At each end of a driverless carrier, one of these holds a safety scanner and the upper edge of the plastic end mask, and at the front also a small camera. Heights are from its pad and distances forward from the scanner's back: the pad has M5 threads 21 mm to each side and 30 mm forward, the scanner M4 threads 20 mm to each side at 89 and 106 mm, with optics from 118 to 150 mm that need a free view, the camera M3 threads 9 mm to each side at 28 mm and a lead with a plug that must pass back through the bracket, and the mask has screw bosses 151 mm to each side, 159 mm up and 41.6 mm forward. It stands indoors in dust, the room ends 175 mm up, and 1,600 are needed a year, for both ends alike.

One sheet does it all: 4 mm S355, laser cut, bent five times and powder coated. The same piece serves both ends, and the camera's holes stay empty at the rear.

The upright is 56 mm wide and stands behind the scanner. Its foot turns forward, under the scanner, where the pad's threads are. Two wings grow from the upright's top and reach the mask's bosses. They are only 18 mm high and start 150 mm above the pad, level with the top of the optics, so they do not cut the beam. Each wing leans forward by 24° and is then bent back, so that its end lies flat on the boss.

A 22 mm hole at 66 mm, between camera and scanner, passes the camera's lead and takes a grommet against the sheet's edge. The bends have an 8 mm inside radius, twice the thickness.

CAD program (FreeCAD, mm):

```python
"""Scanner bracket. It faces +y; its upright's front is y = 0, and it stands on its pad at z = 46."""

import math
import FreeCAD as App
import Part
from FreeCAD import Vector


def sin(a):
    return math.sin(math.radians(a))


def cos(a):
    return math.cos(math.radians(a))


def polar(r, a, about=(0, 0)):
    return about[0] + r * cos(a), about[1] + r * sin(a)


def both(points):
    """The points and their mirror images across the centre line."""
    return [(s * p[0], *p[1:]) for s in (1, -1) for p in points]


def turned_by(point, angle, about):
    u, v = point[0] - about[0], point[1] - about[1]
    return about[0] + u * cos(angle) - v * sin(angle), about[1] + u * sin(angle) + v * cos(angle)


FUNNEL_Z = 74
SHEET, BRACKET_T, MAST_T = 2, 3, 4
BEND_R = {SHEET: 2, BRACKET_T: 3, MAST_T: 8}  # inside, by thickness
BEND = {t: r + t for t, r in BEND_R.items()}  # outside
MAST_Y, MAST_X, MAST_Z, MAST_FOOT = 470, 28, (46, 214), 42  # the scanner bracket's upright
WING_X, WING_ANGLE, WING_RUN, WING_TAB, WING_Z = 38, 24, 98, 26, (196, MAST_Z[1])  # the wings lie above the beam
WING_SCREW_X, WING_SCREW_Z = 151, sum(WING_Z) / 2
MAST_SCREWS = both([(21, 500)])
SCANNER_SCREWS = both([(20, 135), (20, 152)])
CAMERA_SCREWS = both([(9, FUNNEL_Z)])
CLEAR = {3: 3.4, 4: 4.5, 5: 5.5, 6: 6.6, 8: 9, 10: 11, 12: 13.5}


def line(a, b):
    return Part.LineSegment(Vector(*a, 0), Vector(*b, 0)).toShape()


def arc(start, angle, centre):
    return Part.Arc(*[Vector(*turned_by(start, angle * f, centre), 0) for f in (0, 0.5, 1)]).toShape()


def bent_strip(t, start, way, *moves):
    """The edge view of a sheet t thick that lies to the right of its path: lengths, and bends as (angle,)."""
    near, far, here = [], [], start
    first = line(polar(t, way - 90, start), start)
    for move in moves:
        other = polar(t, way - 90, here)
        if isinstance(move, tuple):
            angle = move[0]
            centre = polar(BEND_R[t], way + 90, here) if angle > 0 else polar(BEND[t], way - 90, here)
            near.append(arc(here, angle, centre))
            far.append(arc(other, angle, centre))
            here, way = turned_by(here, angle, centre), way + angle
        else:
            near.append(line(here, polar(move, way, here)))
            far.append(line(other, polar(move, way, other)))
            here = polar(move, way, here)
    last = line(here, polar(t, way - 90, here))
    return Part.Face(Part.Wire([*near, last, *reversed(far), first]))


def drills(d, points):
    """Drills along +y, at points in x and z."""
    return [Part.makeCylinder(d / 2, 60, Vector(x, -5, z), Vector(0, 1, 0)) for x, z in points]


MAST_CABLE_HOLE, MAST_CABLE_D = (0, 112), 22

profile = bent_strip(MAST_T, (0, MAST_Z[1]), -90, MAST_Z[1] - MAST_Z[0] - BEND[MAST_T], (90,), MAST_FOOT - BEND_R[MAST_T])
profile.Placement = App.Placement(Vector(-MAST_X, 0, 0), App.Rotation(Vector(1, 1, 1), 120))  # drawn in y and z
upright = profile.extrude(Vector(2 * MAST_X, 0, 0))

profile = bent_strip(MAST_T, (0, 0), 0, WING_X, (WING_ANGLE,), WING_RUN, (-WING_ANGLE,), WING_TAB)
profile.translate(Vector(0, 0, WING_Z[0]))
wing = profile.extrude(Vector(0, 0, WING_Z[1] - WING_Z[0]))
bracket = upright.multiFuse([wing, wing.mirror(Vector(0, 0, 0), Vector(1, 0, 0))]).removeSplitter()

holes = drills(CLEAR[4], SCANNER_SCREWS + both([(WING_SCREW_X, WING_SCREW_Z)]))
holes += drills(CLEAR[3], CAMERA_SCREWS)
holes += drills(MAST_CABLE_D, [MAST_CABLE_HOLE])
holes += [Part.makeCylinder(CLEAR[5] / 2, MAST_T, Vector(x, y - MAST_Y, MAST_Z[0])) for x, y in MAST_SCREWS]
bracket = bracket.cut(holes).removeSplitter()

result = bracket
Part.show(result)
```
